Two aluminium links of a hand-wound lab jack swing side by side on one steel pin, and something must keep their faces from rubbing. That is this part.

Each link is 18 mm wide with a rounded end about the pin. A bronze bush of 12 mm outside diameter stands 0.8 mm out of each link toward the other. The two bushes must not touch. A spring presses the pair together with 210 N all the time. From bottom to top of the lift, one link turns about 92 degrees against the other, slowly. The pin's length will be cut to suit your thickness.

The joint is greased once at assembly and then left alone in a dry room. There are 16 such joints in a jack, so 800 a year.

Aluminium on aluminium would gall under a constant 210 N, so I put a plastic ring between the links. Acetal slides well with little grease and turns cleanly from bar.

The bore is 12.2 mm, so the ring rides on the ends of the two bushes and needs no other location. At 2 mm thick it leaves 0.4 mm between bushes that take up 0.8 mm each. The outside is 18 mm, the full width of the links: that gives the most area without standing out past them.

The pressure is 210 N / 138 mm² = 1.5 MPa, low for acetal. The ring is plain and the same on both sides, so it can't go in the wrong way round. Tumbling takes off the burrs.

CAD program (build123d, mm):

```python
"""Pivot washer."""

from build123d import *

LEAD_IN = 0.3
LINK_W = 18
WASHER_T = 2
WASHER_BORE = 12.2
HANGING = (Align.CENTER, Align.CENTER, Align.MAX)
CENTRE = [(0, 0)]


def top(z):
    return Plane.XY.offset(z)


def bottom(z):
    return Plane((0, 0, z), (1, 0, 0), (0, 0, -1))


def holes(face, points, d, depth=None):
    with Locations(face), Locations(*points):
        Hole(d / 2, depth)


def lead_in(face, points, d):
    with Locations(face), Locations(*points):
        Cone(d / 2 - LEAD_IN, d / 2 + LEAD_IN, 2 * LEAD_IN, align=HANGING, mode=Mode.SUBTRACT)


def turned(outline):
    """Revolves an outline of (diameter, z) about z."""
    with BuildSketch(Plane.XZ, mode=Mode.PRIVATE) as section:
        Polygon((0, outline[0][1]), *[(d / 2, z) for d, z in outline], (0, outline[-1][1]), align=None)
    revolve(section.sketch, Axis.Z)


def land(d, z0, z1, start=0.0, end=0.0):
    """One diameter of a turned outline, with a chamfer at either end."""
    return ([(d - 2 * start, z0)] if start else []) + [(d, z0 + start), (d, z1 - end)] + ([(d - 2 * end, z1)] if end else [])


bore = WASHER_BORE
d = LINK_W
length = WASHER_T
edge = 0.0

with BuildPart() as part:
    turned(land(d, 0, length, edge, edge))
    holes(top(length), CENTRE, bore)
    if edge:
        lead_in(top(length), CENTRE, bore)
        lead_in(bottom(0), CENTRE, bore)

result = part.part
```
